In this gripper each jaw is its own double-acting cylinder, sliding over two fixed pistons. Datum: mid-travel, on the piston axis; X along travel, Z up.

- Piston tips at x ±14.5, seals at x ±18, made for a 16 mm bore; 7 bar.
- Covers at x ±35 stop the jaw after ±6 mm.
- Slideway: 19 × 19 mm, centred on the axis. An identical jaw, turned end for end, runs beside it at y +19. Roofs cover z 9.5 to 14 beyond x ±20.5; walls reach z 14 at y −9.5 and +28.5.
- Finger: two M5 screws at z 22, 20 apart, centred on y 9.5. The gripping faces almost meet at x 0 when the jaw is at −6.
- A finger can take 282 N along X at z 68.
- A 5 × 16 dowel at x 0, y −3 projects 4.6 mm below to drive a link.
- A 4 × 2 magnet must pass close to the wall at y −9.5.
- 1,200 a year.

The covers are 70 mm apart and the travel is 12 mm, so the block is 58 mm long. Bores 22 mm deep clear the piston tips by 1.5 mm at the stops and leave a 14 mm web, which holds the dowel and the magnet. The bore walls are about 1.4 mm thick; 7 bar puts only 0.7 × 8/1.43 = 4 MPa in them.

The finger plate is 8 mm thick. Its root is only as wide as the block, and 282 N at the fingertip gives 82 MPa there. That is low for 7075-T6, but most of the root stands over a bore, so it needs a proof load. The plate is 37.5 mm wide to centre the finger over both jaws, and clears its neighbour by 0.3 mm.

I mill it from bar, block first, with flanks and ends from one zero, because the flanks guide the jaw and the ends stop it. The guide faces have 0.07 mm of play before hard anodising. The bores are honed afterwards for the seals, with a 20° lead-in at each mouth.

The part in CadQuery (millimetres):

```python
"""Jaw. The origin is the middle of the bores' axis; the plate overhangs towards +Y."""

from math import radians, tan
import cadquery as cq

WIDTH = 49
BODY_LENGTH = 70
WALL = 5.5
CHANNEL = WIDTH - 2 * WALL
EDGE = 0.3  # chamfer of the end faces and the jaws
BORE = 16  # H7, honed to Ra 0.4 or finer after anodising
STROKE = 12  # of each jaw
AXIS_Y = CHANNEL / 4
AXIS_Z = 22  # above the gripper's base, from which PLATE_TOP and FINGER_Z count too
BORE_DEPTH = 22
BORE_LEAD, BORE_LEAD_ANGLE = 0.5, 20  # lead-in for the seal
SLIDE = CHANNEL / 2  # the square that each jaw runs in
PLAY = 0.07  # at the floor, the roofs, the walls and between the jaws; anodising leaves 0.04
JAW_LENGTH = BODY_LENGTH - STROKE  # the covers are the stops
JAW_OUTER = -SLIDE / 2 + PLAY  # flanks and height, from the bore's axis
JAW_INNER = SLIDE / 2 - PLAY / 2
JAW_HALF = SLIDE / 2 - PLAY
PLATE_THICK = 8
PLATE_WIDTH = 37.5
PLATE_TOP = 50
PLATE_RELIEF = 0.3  # over the neighbouring jaw
GAP_SHUT = 0.2
PLATE_X = (GAP_SHUT + STROKE) / 2  # gripping face, from the jaw's middle
FINGER_PITCH, FINGER_Z = 20, 44  # ISO metric M5, through
MAGNET_X = 4
MAGNET_SEAT_D, MAGNET_SEAT_DEPTH = 4.1, 2.4
M5 = (5, 0.8, 4.2)
DRILL_POINT = 118
LINK_ARM = 12.5
PIN_D = 5
PIN_DEPTH = 11
PIN_DRILL, PIN_DRILL_DEPTH = 4.8, 12
PIN_PRESS = 0.02


def point_length(d):
    """How far a drill's point runs ahead of its full diameter."""
    return d / 2 / tan(radians(DRILL_POINT / 2))


jaw = (
    cq.Workplane("XY", origin=(0, JAW_OUTER, 0))
    .box(JAW_LENGTH, JAW_INNER - JAW_OUTER, 2 * JAW_HALF, centered=(True, False, True))
    .edges("|X")
    .chamfer(EDGE)
    .faces("|X")
    .edges()
    .chamfer(EDGE)
)

# Plate, on a square-edged root, and relieved where it passes over the other jaw
root = cq.Workplane("XY", origin=(PLATE_X, JAW_OUTER, 0)).box(
    PLATE_THICK, JAW_INNER - JAW_OUTER, JAW_HALF, centered=False
)
plate = (
    cq.Workplane("XY", origin=(PLATE_X, AXIS_Y, JAW_HALF))
    .box(PLATE_THICK, PLATE_WIDTH, PLATE_TOP - AXIS_Z - JAW_HALF, centered=(False, True, False))
    .edges("|Z")
    .chamfer(EDGE)
    .faces(">Z")
    .edges()
    .chamfer(EDGE)
)
relief = cq.Workplane("XY", origin=(PLATE_X, JAW_INNER, JAW_HALF)).box(
    PLATE_THICK, SLIDE, PLATE_RELIEF, centered=False
)
jaw = jaw.union(root).union(plate).cut(relief)

# Finger threads, chamfered on both faces
jaw = (
    jaw.copyWorkplane(cq.Workplane("YZ", origin=(PLATE_X + PLATE_THICK, AXIS_Y, FINGER_Z - AXIS_Z)))
    .rarray(FINGER_PITCH, 1, 2, 1)
    .hole(M5[0])
    .edges("%CIRCLE")
    .chamfer(EDGE)
)

# Bores, link pin and magnet
bore = (
    cq.Workplane("XY", origin=(JAW_LENGTH / 2, 0, 0))
    .polyline(
        [
            (0, 0),
            (0, BORE / 2 + BORE_LEAD),
            (-BORE_LEAD / tan(radians(BORE_LEAD_ANGLE)), BORE / 2),
            (-BORE_DEPTH, BORE / 2),
            (-BORE_DEPTH, 0),
        ]
    )
    .close()
    .revolve(360, (0, 0), (1, 0))
)
pin_radius = (PIN_D - PIN_PRESS) / 2
pin = (
    cq.Workplane("XZ", origin=(0, AXIS_Y - LINK_ARM, -JAW_HALF))
    .polyline(
        [
            (0, 0),
            (pin_radius + EDGE, 0),
            (pin_radius, EDGE),
            (pin_radius, PIN_DEPTH),
            (PIN_DRILL / 2, PIN_DEPTH),
            (PIN_DRILL / 2, PIN_DRILL_DEPTH),
            (0, PIN_DRILL_DEPTH + point_length(PIN_DRILL)),
        ]
    )
    .close()
    .revolve(360, (0, 0), (0, 1))
)
jaw = jaw.cut(bore).cut(bore.mirror("YZ")).cut(pin)
jaw = jaw.copyWorkplane(cq.Workplane("XZ", origin=(MAGNET_X, JAW_OUTER, 0))).cskHole(
    MAGNET_SEAT_D, MAGNET_SEAT_D + 2 * EDGE, 90, MAGNET_SEAT_DEPTH
)

result = jaw
```
